The upright pivot of a floor robot's front caster. Heights are from the underside of the chassis roof, up positive, in mm.
- Fork: a plastic hub with a 4.92 bore, from -8.5 to 0. The stem must stay fixed in it.
- Chassis: a 5.1 bore from 0 to 10, in which the stem turns without end.
- Two spring fingers of the chassis stand above that bore and reach in to a radius of 2.15, between 13.0 and 13.3. Above, their backs slope out at 45 degrees. They must hold the caster when the robot is lifted, yet let a user pull it out with about 9 N.
- A motor's underside lies at 15.7.
- Loads at the roller: 35 N upward, 7 behind the axis, and 21 N horizontally, 22 below the roof.
- Hair, dust and damp; 100,000 a year.

Bending at the roof decides the material. The loads add up to 35 x 7 + 21 x 22 = 707 N mm; on a diameter of 4.96 that is 707/12 = 59 MPa. Steel takes this easily, while a plastic stem of this size would creep. Free-cutting bar is turned in one set-up. It is of stainless steel 1.4305: bare 11SMnPb30 turns faster and costs less, but in the damp it rusts, and rust stiffens the swivel. The stainless bar yields at 190 MPa or more, three times the stress above.

The diameter of 4.96 grips the fork's bore by 0.04, where the stem is knurled, and leaves 0.14 of play in the chassis. One diameter so serves both ends.

A neck of 4 between 12.4 and 13.4 takes the fingers. They stand 0.15 off its surface, so they don't brake the swivel. Both flanks of the neck slope at 45 degrees: a firm pull spreads the fingers by 0.33 and the caster comes out, where the edge of a square shoulder would scrape their backs and could catch. The ends have 0.4 chamfers; the upper one opens the fingers on the way in. The top ends at 14.8, 0.9 under the motor.

The part in CadQuery (millimetres):

```python
"""Caster stem, of free-cutting stainless steel 1.4305. Knurled in the fork. Its neck snaps into the chassis, and has 45 degree flanks, so the caster comes out by hand.
Here z counts from the floor; the underside of the chassis roof lies at z = 34."""

import cadquery as cq

CHAMFER = 0.4  # on the ends of turned pieces
STEM_D, STEM_Z0, STEM_Z1, STEM_NECK_D, STEM_NECK_Z = 4.96, 25.5, 48.8, 4, (46.4, 47.4)

r, root, (low, high) = STEM_D / 2, STEM_NECK_D / 2, STEM_NECK_Z
result = (
    cq.Workplane("XZ")
    .polyline([
        (0, STEM_Z0), (r - CHAMFER, STEM_Z0), (r, STEM_Z0 + CHAMFER), (r, low - r + root), (root, low), (root, high), (r, high + r - root),
        (r, STEM_Z1 - CHAMFER), (r - CHAMFER, STEM_Z1), (0, STEM_Z1),
    ])
    .close()
    .revolve(360, (0, 0), (0, 1))
)
```
